This is the face half of a robot's head shell. Origin: neck pitch axis at mid-width; X left, Y back, Z up.

- Back half: meets it at y 0 with a 0.6 mm seam. Half widths there are about 54 mm at z −12, 72 at 40, 81 at 110, 70 at 165 and 39 at 199; the crown is at 210.
- Head frame: one M3 thread a side at (±58, −13, 97).
- Ear discs: 54 mm, centred at y 0, z 97, seated at x ±75. On each one's axis a 10 mm boss runs in through the seam to the frame at x ±58.
- Visor: bonded, 2.2 mm thick, 0.6 proud, sides cut at 45°. It spans z −7 to 136. The depth camera, fixed to the head frame, stands in a slot in it at z 35, with 0.4 mm of play all round.
- Two crown windows: bonded, 2 mm thick, 0.4 proud, from x ±17 outward, above z 143 and ahead of y −6.
- A 72 mm neck sleeve enters from below, centred at y 0 and ending at z −2. It widens to 100 mm at z −41, and the head nods 40° down and 25° up over it.

It carries itself, visor and windows, and takes knocks. White, smooth, indoors. 30 a year.

At 30 a year a mould for a double-curved shell with undercuts does not pay, so it is printed in PA12 powder and painted.

The wall is 3.2 mm. At brow and chin it steps down by 1.7 mm, which takes visor and glue line and leaves a 1.5 mm ledge to bond on, 1.3 mm at the sloping chin. The visor's sides need no ledge: the 45° cut gives both parts blunt edges. The crown windows sit on ledges of the same depth, about 5 mm wide, with a crest some 33 mm wide between them.

One 10 mm screw boss on each side reaches in to the frame, with 2.5 mm of plastic under a sunk M3 head. Both screws lie inside the round ear recesses, so the ears hide them.

The face's two screws share one axis, and so do the back half's, 26 mm behind. Their grip alone would not stop the shell from tipping: it is about 0.6 Nm a screw at 500 N, and 25 N at the chin, 105 mm below, overcomes all four. After 0.3° the visor would strike the camera, 85 mm ahead of the axis, which would then take the knock. The ears' bosses, with 0.4 mm of play 13 mm from the axis, would stop it only after 1.8°, which is 4 mm at the chin. So each side wall has a tab inside, centred at z 40, 16 mm high and 3 mm thick, that reaches 6 mm past the seam, about 0.4 mm clear of the back half's wall. At 200 N on the chin each tab takes 200 × 105 / 26 / 2 = 400 N, which bends it with 19 MPa, under half of what PA12 bears; 10 mm of height would leave nothing in hand.

Two things are asked of the neighbours' designers. The back half needs two ribs a side, above and below the tab, each 6 mm high, 4 mm proud of the wall and 8 mm long from the seam, with bevelled mouths, filed to 0.1 mm of play above and below. As the 0.6 mm seam also lets the halves tip against each other, that holds the tipping to about 0.3°, or 0.5 mm at the camera. A hard knock also shifts each half by 0.2 mm on its screws, in their 3.4 mm holes, which makes it 1.2° and 2 mm. The visor's slot therefore needs 2.5 mm of play all round, not 0.4. Until both are made, the face does not stand up to knocks: without the ribs the tabs hold nothing, and in the narrow slot the camera still takes the knock.
 The underside is open for the neck, with its edge trimmed upward at the chin.

CAD program (CadQuery, mm):

```python
"""Helmet front. With sunk ledges at brow and chin for the visor, and round each crown window. A tab in each side keys it to the back half.
Drawn where it sits in the robot, with z = 0 at the floor: the brief's origin, on the neck pitch axis, is at (0, -15, 1490) here."""

import math
import cadquery as cq

FAR = 200  # right through


def polar(r, angle, centre=(0, 0)):
    return centre[0] + r * math.cos(math.radians(angle)), centre[1] + r * math.sin(math.radians(angle))


HEIGHT = 1700
NECK_Y = -15
THICK_WALL = 3.2
SEAM = 0.6
HEAD_ROWS = [(1478, 54, -96, 42, 2.5), (1500, 63, -107, 55, 2.5), (1530, 72, -115, 66, 2.5), (1565, 78, -119, 74, 2.5), (1600, 81, -120, 77, 2.4), (1630, 79, -116, 74, 2.3),
             (1655, 70, -105, 64, 2.2), (1675, 56, -88, 47, 2.1), (1689, 39, -68, 26, 2), (1697, 21, -46, 4, 2), (HEIGHT, 5, -27, -15, 2)]
BROW_Z = 1629
EAR_Z = 1587
EAR_D = 54
CREST_W = 34
VISOR = [(41, 1483, 47), (88, 1561, 70), (103, BROW_Z - 3, 8)]  # x, z and radius of one side's corners, at VISOR_Y
VISOR_Y, VISOR_FLARE = -100, 45
BOSS_D = 10
BOSS_FLOOR = 2.5
CLEAR = {2.5: 2.9, 3: 3.4, 4: 4.5, 5: 5.5, 6: 6.6, 8: 9}
COUNTERBORE = {2.5: 5.2, 3: 6.2, 4: 7.5, 5: 9, 6: 11, 8: 14}
HEAD_DECK_HALF = 58


def outline(y, corners):
    """A polygon across Y of corners (x, z) or (x, z, radius), the first one sharp."""
    points = [cq.Vector(c[0], c[1]) for c in corners]
    path = cq.Workplane("XZ", origin=(0, y, 0)).moveTo(points[0].x, points[0].y)
    for k in range(1, len(corners)):
        p = points[k]
        if len(corners[k]) == 2:
            path = path.lineTo(p.x, p.y)
            continue
        r = corners[k][2]
        a, b = (points[k - 1] - p).normalized(), (points[(k + 1) % len(points)] - p).normalized()
        half = a.getAngle(b) / 2
        start, end = p + a * (r / math.tan(half)), p + b * (r / math.tan(half))
        middle = p + (a + b).normalized() * (r / math.sin(half) - r)
        path = path.lineTo(start.x, start.y).threePointArc((middle.x, middle.y), (end.x, end.y))
    return path.close()


def pegs(points, d, start, end):
    """Cylinders along X at points (y, z), from one distance to another, in both sides."""
    return cq.Workplane("YZ", origin=(start, 0, 0)).pushPoints(points).circle(d / 2).extrude(end - start).mirror("YZ", union=True)


def head_body(wall=0):
    sections, centre = [], HEAD_ROWS[4][0]
    for z, half, front, back, n in HEAD_ROWS:
        rise = max(z - centre, 0) / (HEIGHT - centre)
        inset = wall * math.sqrt(1 - rise ** 2)
        level = z - wall * rise - 0.1 * wall * (z == HEAD_ROWS[0][0])
        ways = [polar(1, 90 + 15 * k) for k in range(24)]
        reach = [(abs(c) ** n + abs(s) ** n) ** (-1 / n) for c, s in ways]
        points = [cq.Vector((half - inset) * c * f, (front + back) / 2 + ((back - front) / 2 - inset) * s * f, level) for (c, s), f in zip(ways, reach)]
        sections.append(cq.Wire.assembleEdges([cq.Edge.makeSpline(points, periodic=True, parameters=list(range(25)))]))
    return cq.Workplane(obj=cq.Solid.makeLoft(sections))


HEAD_FIXINGS = [(NECK_Y + y, EAR_Z) for y in (-13, 13)]
EAR_FIXINGS = [(NECK_Y, EAR_Z)]
HEAD_SEAT_X = HEAD_DECK_HALF + BOSS_FLOOR  # where the heads of a cover's screws bear
EAR_SEAT_X = 75


def visor_wedge(grow=0):
    """The visor's sides are cut aslant, so that it meets the cheeks with blunt edges."""
    side = [(x + grow / math.cos(math.radians(VISOR_FLARE)), z + (grow if z > EAR_Z else -grow), r) for x, z, r in VISOR]
    profile = cq.Face.makeFromWires(outline(VISOR_Y, [(-FAR, side[0][1]), *side, (-FAR, side[-1][1])]).val())
    way = cq.Vector(*polar(1, VISOR_FLARE - 90))
    wedge = cq.Workplane(obj=cq.Solid.extrudeLinear(profile.translate(way * (-FAR / 2)), way * FAR))
    return wedge.intersect(wedge.mirror("YZ"))


def crown_windows(y, grow=0):
    """Both crown windows, from the front back to y."""
    x, z = CREST_W / 2 - grow, BROW_Z + 4 - grow
    return outline(y, [(x, HEIGHT + 10), (x, z, 3), (100, z), (100, HEIGHT + 10)]).extrude(FAR + y).mirror("YZ", union=True)


TAB_Z = 1530


def tabs(start, end, root=0):
    """The side tabs. They lean with the wall, 0.4 clear of the back half's; their root goes into this half's."""
    return (
        cq.Workplane("XZ", origin=(0, end, 0))
        .polyline([(63, TAB_Z - 8), (66 + root, TAB_Z - 8), (69.8 + root, TAB_Z + 8), (66.8, TAB_Z + 8)])
        .close()
        .extrude(end - start)
        .mirror("YZ", union=True)
    )


def helmet():
    room = head_body(THICK_WALL).cut(pegs(EAR_FIXINGS, EAR_D + 5, EAR_SEAT_X - 2.5, EAR_SEAT_X + 17.5))
    # a sunk screw boss stays down to the frame at each fixing
    inside = room.cut(pegs(HEAD_FIXINGS, BOSS_D, HEAD_DECK_HALF, HEAD_DECK_HALF + 95))
    collar = (
        cq.Workplane("YZ")
        .polyline([(-120, 1470), (-120, 1482), (NECK_Y, 1479), (90, 1502), (90, 1470)])
        .close()
        .extrude(FAR, both=True)
    )
    return (
        head_body()
        .cut(inside)
        .cut(pegs(HEAD_FIXINGS, CLEAR[3], HEAD_DECK_HALF, HEAD_SEAT_X))
        .cut(pegs(HEAD_FIXINGS, COUNTERBORE[3], HEAD_SEAT_X, HEAD_SEAT_X + 95))
        .cut(pegs(EAR_FIXINGS, EAR_D + 0.8, EAR_SEAT_X, EAR_SEAT_X + 20))
        .cut(pegs(EAR_FIXINGS, BOSS_D + 0.8, HEAD_DECK_HALF, HEAD_DECK_HALF + 30))
        .cut(collar)  # chin and nape clear the collar
    )


sunk = head_body(1.7)
between = cq.Workplane("XY", origin=(0, 0, VISOR[0][1] + 9)).circle(FAR).extrude(BROW_Z - 10 - (VISOR[0][1] + 9))
ledges = sunk.cut(between)
opening = visor_wedge(0.4).cut(ledges)
back = cq.Workplane("XZ", origin=(0, NECK_Y - SEAM / 2, 0)).rect(2 * FAR, 4 * HEIGHT).extrude(-2 * FAR)

face = (
    helmet()
    .cut(back)
    .cut(opening)
    .cut(crown_windows(NECK_Y - 6, 0.3).cut(sunk))
    .cut(crown_windows(NECK_Y - 12, -5))
    .union(tabs(NECK_Y - 12, NECK_Y - SEAM / 2, 2))
    .union(tabs(NECK_Y - SEAM / 2, NECK_Y + 6))  # past the seam, between two ribs of the back half
)

result = face
```
